The slope of a robot's racket drive is set by hand through a linkage of flat bars. This is the bearing at each of its sixteen joints, 32 a year in all.

At every joint an 8 mm thick aluminium bar, with a hole reamed to 10 mm, turns beside a flat face. The bar must stay about 4 mm from that face. An M4 screw runs through the joint, with a washer 18 mm across on the far side. The screw must be fully tightened while the bar still turns, through 23° and only between rallies.

The hard part is shock. When the racket arm hits its end stop the bar pushes sideways on the joint, 8 mm from the flat face: 280 N after a normal serve, up to 1,000 N after a runaway stroke.

Tightening the screw must not pinch the bar, so the sleeve is longer than the bar and its gap together: 12.5 mm against 12. The screw clamps the sleeve solidly between face and washer, and the bar turns on it.

A 16 mm flange, 3.5 mm thick, sets the gap and gives the sleeve a broad foot against tipping. The journal is 9.96 mm across and 9 mm long, which leaves the 8 mm bar 1 mm of end play.

The shock sets the diameter. At the journal's root, 1,000 N × 4.5 mm is 4.5 N m. With a 4.1 mm bore the section modulus is 94 mm³, so the stress is 48 MPa. A 6 mm journal round the same screw would see about 280 MPa.

Phosphor bronze runs on aluminium without seizing and needs no care. The sleeve is turned from bar and faced in a second set-up.

The part in FreeCAD (millimetres):

```python
"""Linkage sleeve."""

import FreeCAD as App
import Part
from FreeCAD import Vector

LINK_W, LINK_T, PIVOT_D, PIVOT_GAP, PIVOT_PLAY = 16, 8, 6, 4, 0.5
LINKAGE_PIVOT_D = 10  # the linkage's pivots take the blow when the racket arm hits its end stop


def contour(steps):
    """(r, z) points of a stepped round, from the bottom up. steps is z, diameter, z, diameter ... z; a diameter may be (diameter, chamfer below, chamfer above), and a bore's chamfers are negative."""
    points = []
    for low, size, high in zip(steps[0::2], steps[1::2], steps[2::2]):
        d, below, above = size if isinstance(size, tuple) else (size, 0, 0)
        points += [(d / 2 - below, low), (d / 2, low + abs(below))] if below else [(d / 2, low)]
        points += [(d / 2, high - abs(above)), (d / 2 - above, high)] if above else [(d / 2, high)]
    return points


def half_section(outer, inner=None):
    inside = contour(inner)[::-1] if inner else [(0, outer[-1]), (0, outer[0])]
    points = [Vector(r, 0, z) for r, z in [*contour(outer), *inside]]
    return Part.Face(Part.makePolygon([*points, points[0]]))


def turned(outer, inner=None):
    return half_section(outer, inner).revolve(Vector(0, 0, 0), Vector(0, 0, 1), 360)


PIVOT_SLEEVE = ([0, 12, PIVOT_GAP - PIVOT_PLAY, (PIVOT_D - 0.04, 0, 0.3), PIVOT_GAP + LINK_T + PIVOT_PLAY], [0, 4.1, PIVOT_GAP + LINK_T + PIVOT_PLAY])
LINKAGE_SLEEVE = ([0, LINK_W, PIVOT_GAP - PIVOT_PLAY, (LINKAGE_PIVOT_D - 0.04, 0, 0.3), PIVOT_GAP + LINK_T + PIVOT_PLAY], PIVOT_SLEEVE[1])

result = turned(*LINKAGE_SLEEVE)
Part.show(result)
```
